In a robot arm's joint, this part carries the gear's output to the next link. Datum: the joint's axis and the outer face of a crossed roller bearing's inner ring (100 mm bore, 107.8 mm outside). Inward from there, a sleeve with a 60 mm bore, tapped for six M4 screws on a 92 mm circle, draws the ring against this part. The gear's cup begins 3.2 mm inward; it has a 30 mm bore and twelve M6 threads on a 48 mm circle. Outward, the next link's socket begins at 6.8 mm: 110 mm bore, 15 mm deep to a ledge that leaves at least 104 mm open for screw heads and cables, with six radial M5 screws at mid-depth. A rubber seal grips a 105 mm cylinder between bearing and socket. A cable tube, 17.03 mm across, is pressed through the centre. Torque peaks at 233 N m, with as much tilting. Fifteen are needed a year.

Every interface is round and shares one axis, so the part is turned, from 6061-T6 to keep the arm light.

From the gear outward it has a 30 mm pilot, a 60 mm hub that centres the sleeve, a 105 mm shoulder that backs the bearing's ring and carries the seal, and a spigot 0.08 mm under 110 mm. The spigot is 15 mm long and bottoms in the socket.

Twelve M6 screws pass the web to the gear. At 10 kN each and 0.15 friction they hold 12 × 10,000 × 0.15 × 0.024 = 432 N m, nearly twice the peak. More preload would crush the aluminium under their heads.

An 84 mm recess gives the heads room and leaves a web of 11 mm at the hub, 7.8 mm round it. The spigot's remaining wall is 13 mm thick. It takes the six radial M5 threads and, between them, the long holes for the sleeve's M4 screws. The 17 mm bore grips the cable tube.

The model, in CadQuery:

```python
"""Large output flange. z points inward, to the gear; z = 0 lies 0.2 inward of the outer face of the bearing's inner ring."""

import cadquery as cq

PRESSER_GAP = 0.2
gap = 7
socket, socket_l, radial, socket_angles = 110, 15, 5, (30, 90, 150, 210, 270, 330)
gear_l, gear_set = 25, 22
out_pcd, out_screw, out_pilot, out_hub = 48, 6, 30, 60
roller = 100
sleeve_pcd, sleeve_screw, sleeve_grip = 92, 4, 22
plate, recess = 8, 84
tube_d = 16
GEAR_SCREWS = 12
ROLLER_SHOULDER = 2.5
SLIP, SPIGOT_PLAY = 0.04, 0.08  # play in an H7 seat: of journals and pilots, and of the arm's wide spigots
CLEARANCE = {3: 3.4, 4: 4.5, 5: 5.5, 6: 6.6, 8: 9, 10: 11, 12: 13.5}
ROLLER_Z0 = -PRESSER_GAP

spigot, shoulder, end, tube = (socket - SPIGOT_PLAY) / 2, roller / 2 + ROLLER_SHOULDER, -gap - socket_l, (tube_d + 1) / 2
hub, pilot, cup = (out_hub - SLIP) / 2, (out_pilot - SLIP) / 2, gear_l - gear_set
top = cup + 3
c, end_c = 0.3, 0.5  # chamfers: general, and at the spigot's end

profile = [
    (tube, top - c), (tube + c, top),
    (pilot - c, top), (pilot, top - c),
    (pilot, cup),
    (hub - c, cup), (hub, cup - c),
    (hub, ROLLER_Z0),
    (shoulder - c, ROLLER_Z0), (shoulder, ROLLER_Z0 - c),
    (shoulder, -gap),
    (spigot - c, -gap), (spigot, -gap - c),
    (spigot, end + end_c), (spigot - end_c, end),
    (recess / 2 + end_c, end), (recess / 2, end + end_c),
    (recess / 2, -plate),
    (tube + c, -plate), (tube, -plate + c),
]
part = cq.Workplane("XZ").polyline(profile).close().revolve(360, (0, 0, 0), (0, 1, 0))

out_holes = (
    cq.Workplane("XY", origin=(0, 0, -plate))
    .polarArray(out_pcd / 2, 0, 360, GEAR_SCREWS)
    .circle(CLEARANCE[out_screw] / 2)
    .extrude(plate + cup)
)
sleeve_holes = (
    cq.Workplane("XY", origin=(0, 0, -sleeve_grip))
    .polarArray(sleeve_pcd / 2, 15, 360, 6)
    .circle(CLEARANCE[sleeve_screw] / 2)
    .extrude(sleeve_grip)
)
part = part.cut(out_holes).cut(sleeve_holes)

socket_hole = (
    cq.Workplane("YZ", origin=(recess / 2 - 1, 0, -gap - socket_l / 2))
    .circle(radial / 2)
    .extrude((socket - recess) / 2 + 1)
)
for angle in socket_angles:
    part = part.cut(socket_hole.rotate((0, 0, 0), (0, 0, 1), angle))

result = part
```
